A resolver on a motor's tail needs a cover that keeps fingers and dirt off the turning shaft and lets its lead out sideways. Take z = 0 at the floor of the recess in the motor's rear shield.

- Recess: 62.3 mm across, 1.5 mm deep
- Three M3 threads on a 44 mm circle at 60°, 180° and 300°
- Resolver: 36.8 mm across up to z 1, then 33.5 mm up to z 13; shaft end at z 21, turning at 4,000 rpm
- Three clamps, 10 mm across, on the same circle at 0°, 120° and 240°, with screw heads up to z 6
- Lead: leaves at 80°, centred at z 7, in a slide-in grommet 6.4 mm wide that must be fitted with the lead already wired

The shield can reach 100 °C. There are 45 mm free behind the recess. We build 1,500 a year.

The lead is already wired when the cover goes on, so the opening must be a notch from the rim and not a hole. That also suits moulding: a rib on the core forms the notch, and a two-plate mould needs no slide, which keeps the tool affordable at 1,500 a year.

PA6-GF30 stands the warm shield. The cover is 62 mm at the rim, with 0.15 mm of play all round in the recess, and 24.5 mm high. The 2 mm end wall leaves 1.5 mm beyond the shaft's end. The side wall is about 2 mm and clears the clamps.

Three bosses of 6.2 mm carry the screws' clamping force straight down to the shield. Their holes are 3.4 mm at the outer end and widen toward the rim for draft. The outside has 1° of draft, the inside 0.6°, and the notch's sides spread by 3°.

The model, in CadQuery:

```python
"""Resolver cover."""

import math
import cadquery as cq

DRAFT = 1
M3 = (3, 0.5, 2.5, 3.4)
HOUSING_AT, HOUSING_L = 59, 114
REAR_AT = HOUSING_AT + HOUSING_L
REAR_L = 13
TAIL_PCD = 44
COVER_ANGLES = (60, 180, 300)
COVER_D, COVER_END_AT, COVER_EDGE_R = 62, 209, 2.5
COVER_SEAT_DEPTH = 1.5
COVER_WALL = 2
COVER_AT = REAR_AT + REAR_L - COVER_SEAT_DEPTH
COVER_L = COVER_END_AT - COVER_AT
COVER_BOSS_D = 6.2
COVER_FILLET = 1
MOULD_DRAFT = 0.6
WIRE_ANGLE, WIRE_AT = 80, 191.5  # the resolver's lead leaves by a notch in the cover's rim, and never enters the motor
SIGNAL_GROMMET = dict(hole=6.4, bore=4.4, outside=9.4, lip=1.5, panel=2.4)
NOTCH_DRAFT = 3


def polar(radius, angle):
    return radius * math.cos(math.radians(angle)), radius * math.sin(math.radians(angle))


def tan(angle):
    return math.tan(math.radians(angle))


def cover_outside():
    top = COVER_D - 2 * COVER_L * tan(DRAFT)
    return (
        cq.Workplane("XZ")
        .polyline([(0, 0), (COVER_D / 2, 0), (top / 2, COVER_L), (0, COVER_L)])
        .close()
        .revolve(360, (0, 0), (0, 1))
        .faces(">Z")
        .edges()
        .fillet(COVER_EDGE_R)
    )


def cover_room():
    """The inside of the resolver cover, less its three screw bosses."""
    depth = COVER_L - COVER_WALL
    bosses = (
        cq.Workplane("XY")
        .pushPoints([polar(TAIL_PCD / 2, a) for a in COVER_ANGLES])
        .circle(COVER_BOSS_D / 2)
        .extrude(depth, taper=-MOULD_DRAFT)
    )
    return (
        cq.Workplane("XY")
        .circle(COVER_D / 2 - COVER_WALL)
        .extrude(depth, taper=MOULD_DRAFT)
        .cut(bosses)
        .faces(">Z")
        .edges()
        .fillet(COVER_FILLET)
    )


def cover_screw_holes():
    hole = cq.Solid.makeCone(M3[3] / 2 + COVER_L * tan(MOULD_DRAFT), M3[3] / 2, COVER_L)
    return (
        cq.Workplane("XY")
        .pushPoints([polar(TAIL_PCD / 2, a) for a in COVER_ANGLES])
        .eachpoint(lambda loc: hole.moved(loc))
    )


def lead_plane(radius, z):
    """Square to the resolver's lead, at that radius; its y points to the rear."""
    return cq.Plane(
        origin=(*polar(radius, WIRE_ANGLE), z),
        xDir=(*polar(1, WIRE_ANGLE + 90), 0),
        normal=(*polar(1, WIRE_ANGLE), 0),
    )


def cover_notch():
    """A half round, whose sides spread by the notch's draft down to the rim."""
    width, foot = SIGNAL_GROMMET["hole"], WIRE_AT - COVER_AT
    x, y = polar(width / 2, NOTCH_DRAFT)
    spread = x + (y + foot) * tan(NOTCH_DRAFT)
    return (
        cq.Workplane(lead_plane(COVER_D / 2 - 2 * COVER_WALL, foot))
        .moveTo(x, y)
        .threePointArc((0, width / 2), (-x, y))
        .lineTo(-spread, -foot)
        .lineTo(spread, -foot)
        .close()
        .extrude(3 * COVER_WALL)
    )


result = (
    cover_outside()
    .cut(cover_room())
    .cut(cover_screw_holes())
    .cut(cover_notch())
)
```
